- Fills a gap in the front of a robot's cast foot and continues its curve. It seals nothing and bears only knocks.
- Datum: column axis at bench level, Z up.
- Foot's skin, radius at height: 99 at 4, 94 at 12, 86 at 22, 78.8 at 37 mm. Its upper edge is at 39.
- The gap is a sector with its apex 28 mm in front of the axis, opening 40° to each side. Its side walls lean about 2°, wider at the top.
- Behind it stands the column, 77.5 mm in radius at the bottom and 76.5 at Z 37.
- Below it is a ledge with its top at Z 8 and its edge at 91 to 93 mm radius. Two 3.4 mm holes, at 86 mm radius and 13° to each side of the front, are open from below, with seats for screw heads at Z 5.
- The foot is painted white, and the cover must not stand out from it; 200 a year.

The visible face must follow a doubly curved casting, and no load comes with it. A painted PC-ABS moulding gives that shape with its screw bosses in one piece.

The shell is 2.5 mm thick. Near its upper edge the column comes close, and with 0.8 mm of play kept there the wall thins to just under 2 mm. The shell hangs in front of the ledge and hides it, and ends 0.5 mm above the bench so that it never carries the foot.

Each side keeps 1.2 mm from the casting, which allows for a sand-cast edge and paint on both parts. The sides lean with the gap, so the panel drops in from above. Its top ends at Z 36.

Two bosses of 5.8 mm stand on the ledge. Their 2.4 mm holes are 8.5 mm deep, and tapping screws of 2.9 x 9.5 mm enter 6.5 mm from below, so the tips don't bottom. Bosses and holes have 1° of draft.

The part in build123d (millimetres):

```python
"""Front panel."""

import math
from functools import cache
from build123d import *

DRAFT = 1  # of the moulded pieces, in degrees
COLUMN = [(54, 173), (54.5, 150), (56, 128), (60.5, 98), (68, 64), (76.5, 37)]  # radius, z
FLARE = [(71, 62), (74.5, 50), (78.8, 37), (86, 22), (94, 12), (99, 4), (101, -2)]  # the foot's skin, from above the panel down to just below the bench
FOOT_T = 8
SKIRT_Z = 39
FRONT_APEX, FRONT_ANGLE, FRONT_GAP, FRONT_TOP_GAP, FRONT_LIFT = -28, 40, 1.2, 3, 0.5
FRONT_T = 2.5
FRONT_PLAY = 0.8
FRONT_SCREW_R = 86
FRONT_SCREW_AT = 13
FRONT_BOSS = (5.8, 2.4, 8.5)


def polar(radius, angle, z=0):
    return Vector(radius * math.cos(math.radians(angle)), radius * math.sin(math.radians(angle)), z)


def broken(points):
    """An outline of (radius, z), in which a third figure chamfers that corner."""
    out = []
    for k, (r, z, *size) in enumerate(points):
        for other in (points[k - 1], points[(k + 1) % len(points)]) if size else ():
            share = size[0] / math.dist(other[:2], (r, z))
            out.append((r + (other[0] - r) * share, z + (other[1] - z) * share))
        out += [] if size else [(r, z)]
    return out


def profile(points):
    """A half section, to revolve about Z."""
    return Face(Wire.make_polygon([(r, 0, z) for r, z in broken(points)]))


def curved_profile(curve, corners):
    """A half section of one fair curve and straight lines."""
    curve, corners = ([(r, 0, z) for r, z in part] for part in (curve, [curve[-1], *corners, curve[0]]))
    return Face(Wire([Edge.make_spline(curve), *(Edge.make_line(a, b) for a, b in zip(corners, corners[1:]))]))


def ring(bore, outside, z0, z1, edge=0.0, mouth=0.0):
    """The half section of a ring, with chamfers on its outer edges and on its bore."""
    edge, mouth = ([size] if size else [] for size in (edge, mouth))
    return profile([(bore / 2, z0, *mouth), (outside / 2, z0, *edge), (outside / 2, z1, *edge), (bore / 2, z1, *mouth)])


def foot_profile(under=0.0):
    """The half section of the round foot, so far under its skin."""
    skin = Edge.make_spline([(r, 0, z) for r, z in FLARE])
    curve = [skin @ (k / 12) + (skin % (k / 12)).cross(Vector(0, -under, 0)) for k in range(13)]
    return curved_profile([(point.X, point.Z) for point in curve], [(0, curve[-1].Z), (0, curve[0].Z)])


def column_profile(gap=0.0):
    return curved_profile([(r + gap, z) for r, z in COLUMN], [(COLUMN[-1][0] + 1 + gap, 1), (0, 1), (0, COLUMN[0][1])])


def front_wedge(gap=0.0):
    """The sector of the front panel, with draft on its sides."""
    shift = gap / math.sin(math.radians(FRONT_ANGLE))
    return Solid.make_loft([Wire.make_polygon([Vector(FRONT_APEX - shift + lean, 0, z) + p for p in (Vector(), polar(130, 180 - FRONT_ANGLE), polar(130, 180 + FRONT_ANGLE))])
                            for z, lean in ((-5, -1.5), (70, 2.5))], ruled=True)


FRONT_SCREWS = [polar(FRONT_SCREW_R, 180 + side * FRONT_SCREW_AT) for side in (1, -1)]


@cache
def make_front_panel():
    """A shell in the foot's own curve, screwed down on the ledge from below."""
    (boss, hole, deep), seats = FRONT_BOSS, [p + Vector(0, 0, FOOT_T) for p in FRONT_SCREWS]
    with BuildPart() as room:
        revolve(foot_profile(FRONT_T), Axis.Z)
        revolve(column_profile(FRONT_PLAY), Axis.Z)
        with Locations(seats):
            Cone(boss / 2, boss / 2 + 25 * math.tan(math.radians(DRAFT)), 25, align=(Align.CENTER, Align.CENTER, Align.MIN), mode=Mode.SUBTRACT)
            Cone(hole / 2, hole / 2 - deep * math.tan(math.radians(DRAFT)), deep, align=(Align.CENTER, Align.CENTER, Align.MIN))
    with BuildPart() as panel:
        revolve(foot_profile(), Axis.Z)
        add(front_wedge(FRONT_GAP), mode=Mode.INTERSECT)
        revolve(ring(0, 300, FRONT_LIFT, SKIRT_Z - FRONT_TOP_GAP), Axis.Z, mode=Mode.INTERSECT)
        add(room.part, mode=Mode.SUBTRACT)
    return panel.part


result = make_front_panel()
```
